- Exhaust outlet of an oil-sealed vacuum pump. A hose of 11 to 12 mm bore is pushed on by hand and must stay on.
- It stands upright in an M12 × 1 threaded hole through a 6 mm steel plate.
- It seals on a fibre washer, 12.2 mm bore and 15.5 mm outside, 0.9 mm thick when tight.
- Under the plate lies a mesh filter pad with a 12 mm round pocket, 2.1 mm deep, for the barb's lower end.
- Flow: up to 1.34 m³/h of air at room pressure. The exhaust may reach 0.1 bar over the room.
- The gas carries oil mist and water vapour; the case runs at an estimated 65 °C.
- 1,000 a year.

Hoses of two bores must grip the same barb. Its two crests are 12.6 mm in diameter, which stretches a 12 mm hose by 5% and an 11 mm hose by 15%. The tip is 11 mm, so even the smaller hose starts by hand. Behind each crest the barb falls to 10.8 mm, and the hose closes in there. The hose seals on the 12.6 mm crest, so the pressure pushes it off with only 0.01 N/mm² × 125 mm² = 1.2 N.

It is turned from acetal bar, which stands oil and moisture and needs no plating. At 1,000 a year a lathe avoids paying for a mould.

The bore is 6.8 mm. Full flow passes at 372 cm³/s / 36 mm² = 10 m/s, which costs little pressure, and the wall is still 1.9 mm at its thinnest, in the relief behind the thread.

A 15 mm flange presses on the washer. The stub is 9 mm long: 0.9 mm in the washer, 6 mm in the plate and 2.1 mm in the filter's pocket.

The barb must be screwed down hard on its washer, and a round one with a flange only 1 mm high would give a spanner no hold. So the flange is the foot of a collar 15 mm in diameter and 5 mm high, with two milled flats 13 mm across. The flats start 1 mm up: cut down to the washer, they would leave a sealing face only 0.4 mm wide beside them. The hose stops at the collar and still covers both crests. The barb is tightened before the plate is screwed to the case, as the heads of the plate's screws would then be in the spanner's way.

CAD program (FreeCAD, mm):

```python
"""Hose barb."""

import FreeCAD as App
import Part
from FreeCAD import Vector

PORT_D = 10
PORT_L = 12
BARB = [(7.5, 0), (7.5, 4.6), (7.1, 5), (6.1, 5), (5.4, 9), (5.4, 10), (6.3, 13), (5.4, 17), (6.3, 21), (5.5, 24.5)]  # for hose of 11 to 12 bore
BARB_BORE, BARB_THREAD, BARB_STUB = 6.8, 12, 9
FLATS_AF, FLATS_Z = 13, 1  # the flange stays round under the flats, to press on the whole washer


def port_stub(length=PORT_L, d=PORT_D):
    """Profile of a threaded stub under z = 0, with its chamfer and relief."""
    r = d / 2
    return [(r - 0.7, -length), (r, 0.7 - length), (r, -2), (r - 0.7, -2), (r - 0.7, 0)]


profile = [(BARB_BORE / 2, -BARB_STUB), *port_stub(BARB_STUB, BARB_THREAD), *BARB, (BARB_BORE / 2, BARB[-1][1])]

points = [Vector(x, 0, z) for x, z in profile]
face = Part.Face(Part.makePolygon(points + points[:1]))
body = face.revolve(Vector(0, 0, 0), Vector(0, 0, 1), 360)
for y in (FLATS_AF / 2, -FLATS_AF / 2 - 2):  # spanner flats on the collar
    body = body.cut(Part.makeBox(20, 2, 5, Vector(-10, y, FLATS_Z)))

result = body
Part.show(result)
```
